Fixed under the front of a robot's lid by two M4 threads 32 mm apart, this part gives the latch something to hold, and it must bear 360 N when someone lifts the robot by its locked lid. Measured down from the lid's underside, the body's rim lies 6 mm below when shut and has an opening 18 mm along the robot and 22 across; through it a 3 mm thick claw hooks over a crosswise pin of 4 mm, whose centre has to be 22 mm down. The part should also stop the lid when it is slammed, and carry a magnet 6 mm across and 5 long, 26 mm to one side, for a gap sensor; it gets wet, and 50 are needed a year.

One profile does all three jobs, so it is milled from 6061 at a constant 12 mm thickness and then painted. A foot 64 mm wide and 5.9 deep spreads the load under the lid. Pressed shut, it lands on the rim after 0.1 mm, so a slam goes into the rim and not into the latch.

From the foot hangs a fork 16 mm wide, which leaves 3 mm all round in the opening. Only the 2.2 mm fillets at its root come closer: with the foot on the rim they leave 0.8 mm a side across the robot. Its 7 mm slot gives the claw 2 mm of play a side. The pin sits in both arms, so it is loaded in double shear. Beside its hole the arms keep 2 × 8 × 4.5 = 72 mm², and 360 N makes 5 MPa.

The screws are countersunk so that their heads stay clear of the rim. The magnet sits in a 6.1 mm hole through the foot, close above the sensor's side of the rim.

CAD program (OpenSCAD, mm):

```openscad
// Striker.

$fn = 96;

CLAW_Z = 466;
GLUE_LINE = 0.18;
RIM_Z = 528;
LID_Z = 517;
LAND_H = 17;
CLAW_REACH = 46;
STRIKER_SCREW_Y = 16;
MAGNET_Y = 26;
eps = 0.01;

// A hole down the z axis from the origin.
module drilled(d, depth) {
    translate([0, 0, -depth])
        cylinder(d = d, h = depth + eps);
}

SIDES = [-1, 1];
STRIKER_FOOT = LID_Z + LAND_H - RIM_Z - GLUE_LINE / 2;
STRIKER_DROP = LID_Z + LAND_H - CLAW_Z - CLAW_REACH;
STRIKER_W = 12;

// Across the robot, hanging from the lid's underside at y = 0; the foot stops on the rim when the lid is pressed shut.
module striker_outline() {
    half = [
        [32, 0],
        [32, -STRIKER_FOOT],
        [8, -STRIKER_FOOT],
        [8, -STRIKER_DROP - 5],
        [3.5, -STRIKER_DROP - 5],
        [3.5, -STRIKER_FOOT - 2]
    ];
    offset(r = -2.2) offset(delta = 2.2)
        polygon(concat(
            [for (i = [len(half) - 1 : -1 : 0]) half[i]],
            [for (p = half) [-p[0], p[1]]]
        ));
}

// A screw hole down the z axis from the origin, with a 90 degree countersink.
module countersunk(r, sink_r, depth) {
    drilled(2 * r, depth);
    translate([0, 0, -sink_r])
        cylinder(r1 = 0, r2 = sink_r + eps, h = sink_r + eps);
}

module fork() {
    difference() {
        linear_extrude(STRIKER_W, center = true)
            striker_outline();

        translate([10, -STRIKER_DROP, 0]) rotate([0, 90, 0])
            drilled(4, 20);

        for (k = SIDES)
            translate([k * STRIKER_SCREW_Y, -STRIKER_FOOT, 0]) rotate([90, 0, 0])
                countersunk(2.25, 4.5, STRIKER_FOOT + 1);

        translate([MAGNET_Y, 0, 0]) rotate([-90, 0, 0])
            drilled(6.1, 10);
    }
}

fork();
```
